- Joins a beech winch spool to its gearmotor, and carries that end of the spool.
- Datum: the spool's end face; plus is toward the motor, all on one axis.
- Motor shaft: 10 mm, with a flat 1 mm deep. It comes from the gear case at +23 and ends at −8, inside the spool.
- A 2 mm bracket with a 22 mm hole stands from +4 to +6.
- Spool: 35 mm barrel, bored to suit. Rope covers the barrel as far as −18.
- Torque: 0.7 N m in use, 2.9 N m if the current limit fails. The spool turns both ways, but its ropes always pull it the same way.
- The spool must come off the motor with a hand key.
- Dry classroom. One is needed a year.

Wood moves with the seasons, so a press fit in beech can centre the spool but shouldn't carry the ropes' torque. The hub does the two jobs separately. A knurled spigot, 16.08 mm across and 32 mm long, centres it in a 16 mm bore, and a 4 mm cross hole takes a pin that drives the wood. The hole is 24 mm in, beyond both the rope and the end of the shaft. At 2.9 N m the pin pushes the hub with 2,900 / 16 = 181 N a side, which is little for steel.

The head is 20 mm across, 1 mm clear of the bracket all round, and 16 mm long, which leaves 7 mm to the gear case. Its M4 set screw sits at +11, between bracket and case, where a key reaches it. It bears on the flat, through 5 mm of thread.

All but the cross holes is lathe work, so I use free-cutting steel, blackened.

The model, in CadQuery:

```python
"""Spool hub."""

import cadquery as cq

HUB_D = 20
HUB_L = 16
SPIGOT_D = 16
HUB_SCREW = 11
KNURL_GRIP = 0.08
SHAFT_D = 10
SPOOL_SPIGOT_L = 32
CROSS_PIN_D = 4
CROSS_PIN_AT = 24

hub = (
    cq.Workplane("XY")
    .workplane(offset=-SPOOL_SPIGOT_L)
    .circle((SPIGOT_D + KNURL_GRIP) / 2)
    .extrude(SPOOL_SPIGOT_L)
    .faces(">Z")
    .workplane()
    .circle(HUB_D / 2)
    .extrude(HUB_L)
    .faces(">Z")
    .workplane()
    .hole(SHAFT_D)
    .faces("<Z or >Z")
    .edges()
    .chamfer(0.5)
)

screw = cq.Workplane("XZ", origin=(0, 0, HUB_SCREW)).circle(2).extrude(-HUB_D)
cross_pin = (
    cq.Workplane("XZ", origin=(0, 0, -CROSS_PIN_AT))
    .circle(CROSS_PIN_D / 2)
    .extrude(HUB_D, both=True)
)

result = hub.cut(screw).cut(cross_pin)
```
